Through the middle of a robot's forearm, this shaft takes the last axis's drive from a gear wheel at the elbow to the wrist, at up to 21.5 N m and about 2,200 rpm. From the rear face of its rear bearing (12 × 28 × 8 mm), the wheel's hub reaches from 8 to 29 mm; it has a 15-tooth, module 1 spline that only drives, and a 17 mm ground bore from 24.5 mm on that centres it. A tube of 21 mm bore surrounds the shaft from 31 to 716 mm. At the front, a stem with 22 spline teeth of module 0.5 reaches back from 740 to 726 mm and must be free to slide as the forearm warms. 2,000 shafts a year, running in grease at the rear.

Length and speed set the diameter. Bright 42CrMo4 bar of 18 mm leaves 1.5 mm to the tube all round. Over a span of 0.73 m its first whirling speed is about 4,100 rpm, nearly twice the running speed. Most of the bar needs no turning; only its ends do.

At the rear come a 12 mm bearing seat, the hobbed spline and a 16.98 mm land. The wheel's bore steps against the land, and an M5 thread in the shaft's end takes a screw that clamps wheel and bearing there. The hob runs out into a 12.4 mm neck, the weakest section of this shaft that carries the torque: 21.5 N m makes 57 MPa in shear.

In front, a splined socket 16 mm deep takes the stem with 2 mm left behind it for sliding. The bore goes on to 24 mm, where the broach's chips can collect.

The model, in CadQuery:

```python
"""Inner shaft, along z toward the wrist. The rear bearing's rear face, from which the brief measures, is at z = 197.
STEM_SPLINE's stations run back from z = FOREARM."""

import math
import cadquery as cq


class Splined:
    """An involute spline, its stations on the shaft, and the play that comes off the shaft's teeth."""

    def __init__(self, module, count, start, end, play):
        self.module = module
        self.count = count
        self.start = start
        self.end = end
        self.play = play

    @property
    def tips(self):
        return round(self.module * (self.count + 1.6), 2)

    @property
    def neck(self):
        """The diameter into which the hob runs out."""
        return round(self.module * (self.count - 2.5) - 0.07, 1)

    @property
    def bore(self):
        return round(self.module * (self.count - 1.4), 2)


def polar(radius, angle):
    return radius * math.cos(math.radians(angle)), radius * math.sin(math.radians(angle))


FOREARM = 1016
HUB_PLAY = 0.02
SPLINE_ANGLE = 25
EDGE = 0.5
WHEEL_FACES = (212, 226)
TAIL_BEARING = (197, 205)
WHEEL_SPLINE = Splined(1, 15, TAIL_BEARING[1] + 0.5, WHEEL_FACES[0], 0.1)
WHEEL_LAND = (17, 221.5)  # diameter, and where it begins
STEM_SPLINE = Splined(0.5, 22, 79, 93, 0.05)
SHAFT_START = TAIL_BEARING[0] + 0.5
SHAFT_NOSE, SOCKET_DEEP = FOREARM - STEM_SPLINE.start, (16, 24)  # the inner shaft's socket: splined, and bored on for the chips
THREAD, PITCH, THREAD_DEEP = 5, 0.8, 13


def flank(module, count, low, high, play, angle=20):
    """Points (radius, degrees from the middle of the gap) up an involute flank; low and high in modules from the pitch circle."""
    pitch = module * count / 2
    base = pitch * math.cos(math.radians(angle))
    roll = lambda r: math.tan(a := math.acos(min(base / r, 1))) - a
    radii = [pitch + module * (low + (high - low) * k / 6) for k in range(7)]
    return [(r, math.degrees((math.pi * module / 2 + play) / (2 * pitch) + roll(r) - roll(pitch))) for r in radii]


def flanks(count, side):
    """All flanks in turn, anticlockwise, with a tooth on +x."""
    return [[polar(r, (k - s / 2) * 360 / count + s * a) for r, a in side[::s]] for k in range(count) for s in (1, -1)]


def toothed_outline(plane, count, side):
    """Draws the closed outline of all teeth on a workplane."""
    curves = flanks(count, side)
    outline = plane.moveTo(*curves[-1][-1])
    for curve in curves:
        outline = outline.lineTo(*curve[0]).spline(curve[1:], includeCurrent=True)
    return outline.close()


# The turned form, as (radius, station)
tail, tip, neck = 12 / 2, WHEEL_SPLINE.tips / 2, WHEEL_SPLINE.neck / 2
land, body, bore = (WHEEL_LAND[0] - HUB_PLAY) / 2, 18 / 2, STEM_SPLINE.bore / 2
shaft = (
    cq.Workplane("XZ")
    .polyline([
        (0, SHAFT_START),
        (tail - EDGE, SHAFT_START),
        (tail, SHAFT_START + EDGE),
        (tail, WHEEL_SPLINE.start),
        (tip - EDGE, WHEEL_SPLINE.start),
        (tip, WHEEL_SPLINE.start + EDGE),
        (tip, WHEEL_SPLINE.end - EDGE),
        (tip - EDGE, WHEEL_SPLINE.end),
        (neck, WHEEL_SPLINE.end),
        (neck, WHEEL_LAND[1]),
        (land - EDGE, WHEEL_LAND[1]),
        (land, WHEEL_LAND[1] + EDGE),
        (land, WHEEL_FACES[1] + 2),
        (body, WHEEL_FACES[1] + 2),
        (body, SHAFT_NOSE - EDGE),
        (body - EDGE, SHAFT_NOSE),
        (bore + EDGE, SHAFT_NOSE),
        (bore, SHAFT_NOSE - EDGE),
        (bore, SHAFT_NOSE - SOCKET_DEEP[1]),
        (0, SHAFT_NOSE - SOCKET_DEEP[1]),
    ])
    .close()
    .revolve(360, (0, 0), (0, 1))
)

# The wheel's spline: the gaps between the shaft's teeth
gaps = toothed_outline(
    cq.Workplane("XY", origin=(0, 0, WHEEL_SPLINE.start)).circle(WHEEL_SPLINE.tips / 2 + WHEEL_SPLINE.module),
    WHEEL_SPLINE.count,
    flank(WHEEL_SPLINE.module, WHEEL_SPLINE.count, -1.25, 0.95, WHEEL_SPLINE.play, SPLINE_ANGLE),
).extrude(WHEEL_SPLINE.end - WHEEL_SPLINE.start)
shaft = shaft.cut(gaps)

# The splined socket in the nose
socket = toothed_outline(
    cq.Workplane("XY", origin=(0, 0, SHAFT_NOSE - SOCKET_DEEP[0])),
    STEM_SPLINE.count,
    flank(STEM_SPLINE.module, STEM_SPLINE.count, -1, 0.95, 0, SPLINE_ANGLE),
).extrude(SOCKET_DEEP[0])
shaft = shaft.cut(socket)

# The end thread, its tapping drill two pitches deeper
shaft = shaft.faces("<Z").workplane().cboreHole(THREAD - PITCH, THREAD, THREAD_DEEP, THREAD_DEEP + 2 * PITCH)

result = shaft
```
